Please design the front half of the wall round a mower's blades. It must let standing grass in, and stop what the blades throw.

Use the blade shaft as axis and the underside of the deck plate as zero, measuring down. The blade tips run at 141 m/s and can reach 454 mm radius as they swing; their underside is at 129.7 mm. At the lowest cut, the ground is at 150 mm.

A rubber skirt, 6 mm thick, hangs outside the wall from radius 470 mm, over 67.5 degrees to each side of straight ahead, down to 139.2 mm. Its fifteen M6 bolts are 9 degrees apart, 19.2 mm down. Its flaps must never reach the blades. The rear half of the wall has the same outside radius and joins this one at 90 degrees to each side.

The deck is wet and dirty all season. One per mower, 300 a year.

A strip rolled to half a circle follows the blades with an even gap and needs no joint at the front. I cut it flat by laser, with the fifteen 6.6 mm holes in it, and then roll it. The sheet is 3.04 mm S235, which welds to the deck plate and the rear wall. Whether it stops a thrown stone is for a test to show.

With its outside at 470 mm radius, the wall stands at least 13 mm clear of the blade tips. At the sides it reaches 139.2 mm down, 9.5 mm below the blades, and still 11 mm above ground at the lowest cut.

Grass has to enter at the front, so within 60 degrees to each side the wall ends 6 mm higher. That lip also backs the skirt. Only 6 mm of rubber hangs free below it, and the blade tips stay at least 16 mm inside the rubber, so a flap that folds inward can't touch them.

The lip ends 133.2 mm down, which is 3.5 mm below the blades. If it ended 8 mm higher, it would stop 4.5 mm above the blades' underside, and over 120 degrees at the front a stone thrown level could meet nothing but rubber. Grass still gets in, as the rubber already bends it lower than the lip.

CAD program (CadQuery, mm):

```python
"""Deck wall. Z points up from the ground at a 45 mm cut, so the deck plate's underside is at z = 175.24; +x is straight ahead."""

import cadquery as cq

T11 = 3.04
T10 = 3.42
T3_16 = 4.76
CLEAR = {3: 3.4, 4: 4.5, 5: 5.5, 6: 6.6, 8: 9, 10: 11, 12: 13.5, 16: 17.5}  # clearance holes
DECK_Z = 180
DECK_R = 470
DECK_LOW = 36
DECK_UNDER = DECK_Z - T3_16
SKIRT_STEP = 9
SKIRT_BOLTS = 15
SKIRT_BOLT_Z = 156
SKIRT_ANGLES = [SKIRT_STEP * (k - SKIRT_BOLTS // 2) for k in range(SKIRT_BOLTS)]
MOUTH_ANGLE, MOUTH_Z = 60, 42  # the grass comes in at the front, under a lip that ends 3.5 below the blades, backs the skirt and keeps its flaps out of the blades


def curved_strip(radius, thickness, low, high, half_angle):
    """Part of an upright ring, centred on +x."""
    return (
        cq.Workplane("XZ")
        .moveTo(radius, low)
        .rect(thickness, high - low, centered=False)
        .revolve(2 * half_angle, (0, 0, 0), (0, 1, 0))
        .rotate((0, 0, 0), (0, 0, 1), -half_angle)
    )


wall = curved_strip(DECK_R - T11, T11, DECK_LOW, DECK_UNDER, 90).cut(
    curved_strip(DECK_R - 2 * T11, 3 * T11, 0, MOUTH_Z, MOUTH_ANGLE)
)

bolt_hole = (
    cq.Workplane("YZ", origin=(DECK_R, 0, SKIRT_BOLT_Z))
    .circle(CLEAR[6] / 2)
    .extrude(2 * T10, both=True)
)
for a in SKIRT_ANGLES:
    wall = wall.cut(bolt_hole.rotate((0, 0, 0), (0, 0, 1), a))

result = wall
```
